Lower half of a servo drive's electronics housing; it stands on the motor, its heat sink. Datum: deck top (z 0), centre line (x 0), flange face (y 0).

- Motor: deck x ±26, to y 195; shoulders x ±27 at z -4. Heat foil 0.4 thick when pressed. Six M4 screws (±20; 62, 138, 189), with bare earth contact. Lead sleeve 38 x 14 at y 175; round it a 2 mm O-ring, let into the deck, seals against the underside.
- Power module, 10 W: 22.7 x 36 at (10, 108), underside z 7.4, two M3 31.8 apart along y; live side pins, 1.85 above its underside, need 3 clear.
- Boards, z 12, M3: (±29.5; 87, 155.5, 187.5, 232), (±11.7, 210).
- Earth, M4, z 7.4: (±29.5, 166.5).
- Lid joint, z 10: 80 wide, y 40 to 252; M5 (±34; 47, 245); 4 mm dowels (±29.5, 177). Cord seal 1.5, 2 inside the edge, passing inside the screws. IP65.

6,000 a year.

This is a tray full of posts at set heights that must also conduct heat, so I die-cast it in A380 and mill the faces that matter.

The floor is 3.6 thick over the deck. Its underside is milled there at z 0.4, and six feet of 7 mm are left standing down to the deck. They set the foil's gap and give the bare contact for earth. Skirts hang to z -4.5 on both sides of the deck and stay clear of the motor's shoulders.

The module sits on a pedestal of about 18 x 39. That is nearly 5 narrower than the module, which keeps its side pins 3 from earthed metal. Ten drafted posts carry the boards, and two lower ones the earth contacts.

Round the joint runs a groove 2 wide and 1.15 deep, which squeezes the cord by 23%. It steps inward at the corners, so the lid screws stay outside the sealed room and need no seals of their own. The dowels are sunk 7 into posts.

The part in build123d (millimetres):

```python
"""Electronics base. The deck's top, the brief's z 0, is at z = 85 here; x and y are the brief's."""

import math
from functools import cache
from build123d import *

STOCK = 0.6  # left on cast faces that are machined
DRAFT, CAST_R = 1.5, 0.8
DECK_Z = 85
DECK_HALF = 26
HOUSING_REAR = 195
GROOVE_W = 2
GROOVE_DEEP = 1.15
DOWEL_D = 4
THREADS = {3: (0.5, 3.4), 4: (0.7, 4.5), 5: (0.8, 5.5)}
M3_DEEP = 7.2
EARTH_DEEP = 6.4
BOX_W, BOX_FRONT, BOX_REAR, BOX_R = 80, 40, 252, 3.5
BOX_MID, BOX_L = (BOX_FRONT + BOX_REAR) / 2, BOX_REAR - BOX_FRONT
SKIRT_Z = 80.5
JOINT_Z = 95
CHANNEL_HALF = 27.5
RIM = 4
FLOOR_Z = 89
PEDESTAL_Z = 92.4
FOIL_GAP = 0.4
FOOT_D = 7
UNDER_Z = DECK_Z + FOIL_GAP
LID_SPOTS = [(x, y) for x in (-34, 34) for y in (BOX_FRONT + 7, BOX_REAR - 7)]
BASE_SPOTS = [(x, y) for x in (-20, 20) for y in (62, 138, 189)]
FEED_Y = 175
FEED_SPAN = 24
FEED_D = 14
DOWEL_SPOTS = [(-29.5, 177), (29.5, 177)]
DOWEL_SUNK = 7
DOWEL_BOSS = 7.6
EARTH_SPOT = (-29.5, 166.5)
LID_EARTH = (29.5, 166.5)
PLUG_X, PLUG_Y = 23.5, 210
INSERT_FEET = [(6, -22.5), (6, 22), (-11.8, 0)]
BOARD_Z = 97
SPACER_SPOTS = [(x, y) for x in (-29.5, 29.5) for y in (87, 155.5)]
LINK_SPOTS = [(side * (PLUG_X + x), PLUG_Y + y) for side in (1, -1) for x, y in INSERT_FEET]
MODULE_AT = (10, 108)
MODULE = (22.7, 36, 3.1)
MODULE_SCREW_PITCH = 31.8
MODULE_SPOTS = [(MODULE_AT[0], MODULE_AT[1] + s * MODULE_SCREW_PITCH / 2) for s in (-1, 1)]
UP = (Align.CENTER, Align.CENTER, Align.MIN)
DOWN = (Align.CENTER, Align.CENTER, Align.MAX)
CUT = Mode.SUBTRACT


def tan(degrees):
    return math.tan(math.radians(degrees))


def at_level(spots, z):
    return [(x, y, z) for x, y in spots]


def corner_arcs(points):
    """For each corner (x, y) or (x, y, radius) of a closed outline: where its arc starts, its middle and its end."""
    arcs = []
    for before, point, after in zip([points[-1], *points], points, [*points[1:], points[0]]):
        at, radius = Vector(point[:2]), point[2] if len(point) > 2 else 0
        if not radius:
            arcs.append((at, at, at))
            continue
        back, on = (Vector(before[:2]) - at).normalized(), (Vector(after[:2]) - at).normalized()
        half = math.radians(back.get_angle(on)) / 2
        reach = radius / math.tan(half)
        arcs.append((at + back * reach, at + (back + on).normalized() * (radius / math.sin(half) - radius), at + on * reach))
    return arcs


def profile(points, plane=Plane.XY):
    """A closed sketch through corners (x, y) or (x, y, radius)."""
    arcs = corner_arcs(points)
    edges = []
    for (start, middle, end), (onward, _, _) in zip(arcs, [*arcs[1:], arcs[0]]):
        if start != end:
            edges.append(Edge.make_three_point_arc(start, middle, end))
        if end != onward:
            edges.append(Edge.make_line(end, onward))
    with BuildSketch(plane) as sketch:
        add(Face(Wire(edges)))
    return sketch.sketch


def level(z):
    return Plane.XY.offset(z)


def rectangle(width, length, radius, at=(0, 0)):
    """The corners of a rounded rectangle."""
    return [(at[0] + sx * width / 2, at[1] + sy * length / 2, radius) for sx, sy in ((1, -1), (1, 1), (-1, 1), (-1, -1))]


def grown(points, by):
    """An anticlockwise outline, moved outward."""
    corners = []
    for before, point, after in zip([points[-1], *points], points, [*points[1:], points[0]]):
        a, b = (Vector(point[:2]) - Vector(before[:2])).normalized(), (Vector(after[:2]) - Vector(point[:2])).normalized()
        out = Vector((a + b).Y, -(a + b).X) * (by / (1 + a.dot(b)))
        radius = point[2] if len(point) > 2 else 0
        corners.append((point[0] + out.X, point[1] + out.Y, radius and max(radius + by * math.copysign(1, a.cross(b).Z), 0.2)))
    return corners


def drafted(points, start, end, draft):
    """A prism from one level to another, which narrows by the draft on its way (or widens, if that is negative)."""
    with BuildPart() as prism:
        loft([profile(points, level(start)), profile(grown(points, -abs(end - start) * tan(draft)), level(end))], ruled=True)
    return prism.part


def section(points):
    """A sketch through (radius, z) corners, to be revolved about z."""
    return profile(points, Plane.XZ)


def oblong(span, width, z, at=(0, 0)):
    """A slot's outline along x, `span` between its centres."""
    with BuildSketch(level(z)) as sketch:
        with Locations(at):
            SlotCenterToCenter(span, width)
    return sketch.sketch


def drill_depth(size, deep):
    """A blind thread's tap hole runs two pitches past it."""
    return deep + 2 * THREADS[size][0] + 0.2


def tapped(size, deep):
    """A blind tapped hole that goes down from z = 0."""
    core, end = (size - THREADS[size][0]) / 2, drill_depth(size, deep)
    with BuildPart() as hole:
        revolve(section([(0, 0), (size / 2, 0), (size / 2, -deep), (core, -deep), (core, -end), (0, -end - core * tan(31))]), Axis.Z)
    return hole.part


def drilled(diameter, deep):
    """A blind hole that goes down from z = 0 and ends in the drill's point."""
    with BuildPart() as hole:
        revolve(section([(0, 0), (diameter / 2, 0), (diameter / 2, -deep), (0, -deep - diameter / 2 * tan(31))]), Axis.Z)
    return hole.part


def boss(diameter, height, draft=2):
    """A drafted boss that stands on z = 0, with the given diameter at its top."""
    with BuildPart() as post:
        Cone(diameter / 2 + height * tan(draft), diameter / 2, height, align=UP)
    return post.part


def room_corners(inset):
    """The sealed room's outline, `inset` from the outside of the rim; it passes inside the four lid screws."""
    out, half, length = RIM - inset, BOX_W / 2 - inset, BOX_L / 2 - inset
    x, y = LID_SPOTS[-1][0] - 7 + out, LID_SPOTS[-1][1] - BOX_MID - 7 + out
    quarter = [(half, y, 2 + out), (x, y, max(5.5 - out, 0)), (x, length, 2 + out)]
    right = [(a, -b, r) for a, b, r in quarter[::-1]] + quarter
    return [(a, b + BOX_MID, r) for a, b, r in right + [(-a, b, r) for a, b, r in right[::-1]]]


def room(inset, z):
    return profile(room_corners(inset), level(z))


def seal_groove(z, way):
    with BuildPart() as groove:
        extrude(room((RIM - GROOVE_W) / 2, z), GROOVE_DEEP, dir=(0, 0, way))
        extrude(room((RIM + GROOVE_W) / 2, z), GROOVE_DEEP, dir=(0, 0, way), mode=CUT)
    return groove.part


BOX_CORNERS = rectangle(BOX_W, BOX_L, BOX_R, (0, BOX_MID))
BOARD_SPOTS = SPACER_SPOTS + LINK_SPOTS
EARTH_SPOTS, EARTH_BOSS = [EARTH_SPOT, LID_EARTH], 8.2
PEDESTAL, SPOT_FACE, CONTACT_HALF = (MODULE[0] - 5, MODULE[1] + 3), 9, DECK_HALF + 0.4  # the module's live pins stand 3 from its pedestal


@cache
def base_casting():
    top, under = JOINT_Z + STOCK, UNDER_Z + 0.5
    with BuildPart() as casting:
        add(drafted(BOX_CORNERS, top, SKIRT_Z, DRAFT))
        add(drafted(room_corners(RIM), top, FLOOR_Z, 4), mode=CUT)
        # the skirts straddle the motor's deck
        add(drafted(room_corners(RIM - 0.6), SKIRT_Z, under, 4.5), mode=CUT)
        extrude(profile([(-CHANNEL_HALF - 0.5, SKIRT_Z - 1), (CHANNEL_HALF + 0.5, SKIRT_Z - 1), (CHANNEL_HALF, under, 1), (-CHANNEL_HALF, under, 1)], Plane.XZ), BOX_REAR + 1, dir=(0, 1, 0), mode=CUT)
        # inside and underside
        add(drafted(rectangle(2 * DECK_HALF + 0.6, HOUSING_REAR - BOX_FRONT, 2, (0, (HOUSING_REAR + BOX_FRONT) / 2 + 0.6)), under, UNDER_Z - STOCK, 5))
        add(drafted(rectangle(PEDESTAL[0] + 0.8, PEDESTAL[1] + 0.8, 2.5, MODULE_AT), FLOOR_Z, PEDESTAL_Z + STOCK, 5))
        with Locations(*at_level(BOARD_SPOTS, FLOOR_Z)):
            add(boss(6.6, BOARD_Z + STOCK - FLOOR_Z, 3.5))
        with Locations(*at_level(EARTH_SPOTS, FLOOR_Z)):
            add(boss(EARTH_BOSS, PEDESTAL_Z + STOCK - FLOOR_Z, 5))
        with Locations(*at_level(DOWEL_SPOTS, FLOOR_Z)):
            add(boss(DOWEL_BOSS - 0.6, JOINT_Z - FLOOR_Z, 3.5))
        fillet(casting.faces().filter_by(Plane.XY).filter_by(lambda f: abs(f.center().Z - FLOOR_Z) < 1e-6).edges(), CAST_R)
        with Locations(*[Location((*at, under), (180, 0, 0)) for at in EARTH_SPOTS + DOWEL_SPOTS]):
            add(boss(5.6, under - SKIRT_Z - 1.2, 5))
        with Locations(*at_level(LID_SPOTS, SKIRT_Z)):
            Cone(1.3, 1.9, top - SKIRT_Z, align=UP, mode=CUT)
    return casting.part


with BuildPart() as base:
    add(base_casting())
    with BuildSketch(level(JOINT_Z)):
        with Locations((0, BOX_MID)):
            Rectangle(BOX_W + 2, BOX_L + 2)
        add(room(RIM + 1, 0), mode=CUT)
    extrude(amount=1, mode=CUT)
    add(seal_groove(JOINT_Z, -1), mode=CUT)
    with Locations((0, BOX_MID, UNDER_Z)):
        Box(2 * CONTACT_HALF, BOX_L, 2, align=DOWN, mode=CUT)
    with Locations(*at_level(BASE_SPOTS, DECK_Z)):
        Cylinder(FOOT_D / 2, FOIL_GAP, align=UP)
    with Locations((*MODULE_AT, PEDESTAL_Z)):
        Box(PEDESTAL[0] + 2, PEDESTAL[1] + 2, 1, align=UP, mode=CUT)
    with Locations(*at_level(BOARD_SPOTS, BOARD_Z), *at_level(EARTH_SPOTS, PEDESTAL_Z)):
        Cylinder(SPOT_FACE / 2, 1, align=UP, mode=CUT)
    with Locations(*at_level(BOARD_SPOTS, BOARD_Z)):
        add(tapped(3, M3_DEEP), mode=CUT)
    with Locations(*at_level(EARTH_SPOTS, PEDESTAL_Z)):
        add(tapped(4, EARTH_DEEP), mode=CUT)
    with Locations(*at_level(DOWEL_SPOTS, JOINT_Z)):
        Cylinder(DOWEL_D / 2, DOWEL_SUNK, align=DOWN, mode=CUT)
        add(drilled(DOWEL_D - 0.2, DOWEL_SUNK + 0.6), mode=CUT)
    extrude(oblong(FEED_SPAN, FEED_D, FLOOR_Z, (0, FEED_Y)), UNDER_Z - FLOOR_Z, mode=CUT)
    for spots, diameter in ((LID_SPOTS, 5), (MODULE_SPOTS, 3), (BASE_SPOTS, THREADS[4][1])):
        with Locations(*at_level(spots, JOINT_Z)):
            Cylinder(diameter / 2, JOINT_Z - SKIRT_Z, align=DOWN, mode=CUT)

result = base.part
```
